Job: close the top of a wind sensor's tubular mast and carry the spindle of its cups.

Heights are from the mast's top edge.
- Mast: 43.6 mm outside, 39.6 mm bore at the top, with a 0.6 mm chamfer on its outer edge. The cap is glued to it. The mast stands on a cover of a drone dock, which tips it 80 degrees from upright when it opens, in rain too.
- Spindle: 4 mm, in two 684 ball bearings (4 x 9 x 4 mm). Its shoulder meets the lower bearing's underside at z = 1, and the rotor's hub starts at z = 15.2.
- A rain hood turns with the rotor. Inside it is 42 mm across. Its underside is at z = 17 in the middle and 12.5 at the edge, and its rim hangs to z = 3.5.

In a 45 m/s gust the rotor pushes sideways with about 4 N at z = 34. Driven rain, sun and ice are usual; a heated circuit board lies below. 4,000 a year.

Two bearings must share one axis and water must stay out of them. One ASA moulding can do both, and stands the sun, but that it keeps water out with the cover open is still to be shown by a test.

The bearings sit at the ends of a central hub, between z = 1 and 15, which leaves the rotor 0.2 mm of end play. Their centres are 10 mm apart, so the gust loads the upper one with 4 x 31 / 10 = 12 N. Between them is a 6 mm shoulder. Its bore is at least 7.4 mm, so it touches only the outer rings.

The mould's halves meet inside that shoulder, so each seat opens toward its own half. The seats taper from 9.0 mm at the mouth to 8.92 mm, which grips the bearings. Their corners stay sharp; the other inside corners are rounded by 1 mm. The mast's chamfer makes room for the rounding inside the skirt, all but 0.06 mm, which the glue takes up.

A 5 mm skirt fits outside the mast with about 0.1 mm of play across the diameter, so rain runs past the joint. Inside the hood the wall steps up from z = 2 to 11, about 2 mm clear of it: water would have to climb 9 mm.

That holds only while the mast is upright. With the cover open it lies 10 degrees above level, and the wall's upper side rises just 1.3 mm: driven rain can cross it. Down an end that rose to the hub's top, it would run into the upper bearing. So the cap's end is sunk round the hub: it rises only from z = 11 at the wall to 12 at the hub, which stands 3 mm proud. With the cover open the hub's upper side, with 0.1 mm of draft, falls 3 x sin 10° - 0.1 x cos 10° = 0.4 mm back toward the end, and so leads this water round past the bearing. Upright, the end still drains outward, and the hood stays about 2 mm clear of the hub. A spray test with the cover open must show that the bearing stays dry.

The model, in CadQuery:

```python
"""Mast cap. Closes the mast and carries the rotor's two bearings, one each side of a shoulder."""

import cadquery as cq

MAST_R = 22
CAP_H = 15
HUB_RISE = 3  # of the hub over the cap's end, to lead water round the upper bearing when the mast is tipped
CAP_FILLET = 1

r = MAST_R
inside_corners = (7.1, r - 5, r - 2.7, r - 0.15)  # radii; all but the bearings' seats

cap = (
    cq.Workplane("XZ")
    .polyline([
        (r - 0.1, -5), (r + 2, -5), (r + 1.9, 2), (r - 2.7, 2), (r - 3, CAP_H - 4),
        (7.1, CAP_H - HUB_RISE), (7, CAP_H), (4.5, CAP_H), (4.46, CAP_H - 4), (3.8, CAP_H - 4),
        (3.7, 8), (3.8, 5), (4.46, 5), (4.5, 1), (6.8, 1),
        (7.1, CAP_H - HUB_RISE - 2.2), (r - 5, CAP_H - 6), (r - 4.7, 0), (r - 0.15, 0),
    ])
    .close()
    .revolve(360, (0, 0, 0), (0, 1, 0))
    .edges("%CIRCLE")
    .filter(lambda e: any(abs(e.radius() - c) < 0.01 for c in inside_corners))
    .fillet(CAP_FILLET)
)

result = cap
```
